- A rubber track is tightened by an M16 screw that pushes its idler forward. This part holds the screw inside the track beam and takes its thrust.
- Datum: the screw's axis, which runs along the beam.
- The beam is an upside-down steel channel, 134 mm wide inside. Its roof is 35.6 mm above the axis, its inside corners have a radius of 8 mm, and its legs reach 88 mm below the axis.
- Both legs have a spanner window behind this part, from 52 mm below to 14 mm above the axis. It ends 5 mm ahead of this part's rear face.
- A lock nut tightens against the rear face.
- Thrust: 9.1 kN when the track slips.
- Mud and water. 1,000 a year, two per machine.

A 9.1 kN thrust in the middle of a 134 mm gap makes this a short, thick beam with a thread in it. I laser cut it from 19.05 mm S235 plate, 133 mm wide and 65.6 mm high, to be welded to the channel's legs and roof. At the full 134 mm it would have no play between the legs, and a channel bent half a millimetre narrow would not take it. The fillet welds bridge the 0.5 mm on each side.

Carried by the legs alone, it sees 9,100 × 134 / 4 = 305 N·m. Across the screw hole the section is 49.6 mm high, so the stress is about 100 MPa. Plate of 12.7 mm would reach about 228 MPa, practically at yield.

The thickness also gives the M16 thread 19 mm of length, more than its diameter, so no nut has to be welded on. The thread is drilled and tapped after cutting. The two upper corners are cut off by 10 mm to clear the channel's inside bends. The lower edge stops 30 mm below the axis.

The part in OpenSCAD (millimetres):

```openscad
// Tension plate.

$fn = 96;

T6 = 6.35;
T19 = 19.05;
BEND = 8;
TRACK_BODY = 22;
TRACK_LUG = 20;
WHEEL_R = 116;
GROUND = TRACK_BODY + TRACK_LUG;
IDLER_Z = GROUND + WHEEL_R;
BEAM_IN = 134;
BEAM_TOP = 200;
PLATE_PLAY = 0.5;  // a side, for a channel bent narrow; the welds bridge it
eps = 1;

module holes(d, points, z0 = -eps, z1 = T19 + eps) {
    for (p = points)
        translate([p[0], p[1], z0])
            cylinder(d = d, h = z1 - z0);
}

x = BEAM_IN / 2 - PLATE_PLAY;
top = BEAM_TOP - T6 - IDLER_Z;
c = BEND + 2;

difference() {
    linear_extrude(height = T19)
        polygon([[-x, -30], [x, -30], [x, top - c], [x - c, top], [c - x, top], [-x, top - c]]);
    holes(16, [[0, 0]]);
}
```
